The tiller's arm tilts between two yoke plates. One cheek on each side of the arm forms the joint, limits the tilt and signals it.

Datum is the tilt axis. Angles are in side view, from horizontal toward the forks, positive upward.
- arm: 60 mm wide, 50 mm deep steel tube, starting 55 mm above the axis; upright it leans 5° toward the driver, then tilts 73° further
- gap between arm and yoke plate: 11 mm
- pivot: a shoulder screw in the yoke plate, ending in an M10 thread
- stop: a fixed 12 mm pin, 24 mm from the axis at -45°; it comes through the yoke plate and ends 1 mm short of the plane of the arm's side, with a 1 mm chamfer
- switch: a 12 mm sensing face, 44 mm from the axis at -86°; it must see steel only between 10° and 63° of tilt

A 400 N pull at 400 mm presses each stop pin with 3.3 kN. 120 a year.

All three jobs fit into one flat outline, so the cheek is laser-cut from 10 mm S355. That leaves 1 mm to the yoke plate. It laps the arm's side by 45 mm and is welded there; the M10 pivot thread is tapped afterwards, to line up with its partner.

A curved slot round the pivot runs over the stop pin, and its ends limit the tilt to 73°. The slot is 12.6 mm wide, with 6.7 mm of steel outside it. The pin reaches 9 mm into the cheek, 8 mm of it at full diameter, so its pressure is 3,300 / (12 × 8) = 34 MPa.

The hub has a 37 mm radius and passes just inside the switch's face, which begins at 38 mm. A flag rises from it to about 51 mm, enough to cover the face, over the 53° in which driving is allowed. The flag's ends cross the middle of the face at 10° and 63°, where half of it is still covered; it is bare only below 2° and above 71°. The face stands 2 mm from the cheek, half the switch's range, so it still sees steel there and changes over a few degrees outside the 10° to 63°: that need is missed. Measure by how much at each end on the first truck, grind its flag back by as much before the truck goes into use, and change the outline to match before more are cut.

The model, in FreeCAD:

```python
"""Tiller cheek, drawn with the arm straight up along z and the forks toward +y; at zero tilt it stands turned 5 degrees toward the driver. Its origin is the tilt axis."""

import math
import FreeCAD as App
import Part
from FreeCAD import Vector


def polar(centre, radius, degrees):
    return centre + Vector(0, radius * math.cos(math.radians(degrees)), radius * math.sin(math.radians(degrees)))


TILLER_LEAN = 5
TILT_RANGE = 73
CHEEK_T = 10
TILLER_FROM = 55
STOP_PIN = 12
TILT_STOP_R = 24
TILT_STOP_ANGLE = -45
DRIVING_TILT, TILT_SWITCH_ANGLE = (10, 63), -86  # outside this range the tiller brakes the truck

AXIS = Vector(0, 0, 0)


def plate(edges):
    """A plate of the cheek's thickness, centred on the YZ plane."""
    face = Part.Face(Part.Wire([e.toShape() for e in edges]))
    face.translate(Vector(-CHEEK_T / 2, 0, 0))
    return face.extrude(Vector(CHEEK_T, 0, 0))


def outline(*corners):
    """A plate from corners (point, radius)."""
    stops = []
    for k, (spot, radius) in enumerate(corners):
        if not radius:
            stops.append((spot, None, spot))
            continue
        back = (corners[k - 1][0] - spot).normalize()
        on = (corners[(k + 1) % len(corners)][0] - spot).normalize()
        half = back.getAngle(on) / 2
        reach = radius / math.tan(half)
        middle = spot + (back + on).normalize() * (radius / math.sin(half) - radius)
        stops.append((spot + back * reach, middle, spot + on * reach))
    edges = []
    for k, (start, middle, end) in enumerate(stops):
        if middle is not None:
            edges.append(Part.Arc(start, middle, end))
        edges.append(Part.LineSegment(end, stops[(k + 1) % len(stops)][0]))
    return plate(edges)


def lever(low_radius, height, top_radius):
    """A plate wrapped round a boss on the tilt axis and one straight above it."""
    top = Vector(0, 0, height)
    out = math.degrees(math.asin((low_radius - top_radius) / height))
    low_right, low_left = polar(AXIS, low_radius, out), polar(AXIS, low_radius, 180 - out)
    top_right, top_left = polar(top, top_radius, out), polar(top, top_radius, 180 - out)
    return plate([
        Part.Arc(low_left, polar(AXIS, low_radius, -90), low_right),
        Part.LineSegment(low_right, top_right),
        Part.Arc(top_right, polar(top, top_radius, 90), top_left),
        Part.LineSegment(top_left, low_left),
    ])


def stop_slot(radius, first, sweep):
    """A curved slot whose ends a stop pin meets, `sweep` degrees apart."""
    slack = math.degrees(0.3 / radius)
    start, middle, end = first + slack, first + sweep / 2, first + sweep - slack
    half = (STOP_PIN + 0.6) / 2
    inner, outer = radius - half, radius + half
    return plate([
        Part.Arc(polar(AXIS, outer, start), polar(AXIS, outer, middle), polar(AXIS, outer, end)),
        Part.Arc(polar(AXIS, outer, end), polar(polar(AXIS, radius, end), half, end + 90), polar(AXIS, inner, end)),
        Part.Arc(polar(AXIS, inner, end), polar(AXIS, inner, middle), polar(AXIS, inner, start)),
        Part.Arc(polar(AXIS, inner, start), polar(polar(AXIS, radius, start), half, start - 90), polar(AXIS, outer, start)),
    ])


last, first = (TILT_SWITCH_ANGLE - TILLER_LEAN - tilt for tilt in DRIVING_TILT)
cheek = lever(37, TILLER_FROM + 30, 15)
flag = outline((AXIS, 0), (polar(AXIS, 51, first), 3), (polar(AXIS, 57, (first + last) / 2), 40), (polar(AXIS, 51, last), 3))  # flag for the tilt switch
cheek = cheek.fuse(flag).removeSplitter()
cheek = cheek.cut(Part.makeCylinder(10 / 2, CHEEK_T + 2, Vector(-CHEEK_T / 2 - 1, 0, 0), Vector(1, 0, 0)))
cheek = cheek.cut(stop_slot(TILT_STOP_R, TILT_STOP_ANGLE - TILLER_LEAN - TILT_RANGE, TILT_RANGE))

result = cheek.removeSplitter()
Part.show(result)
```
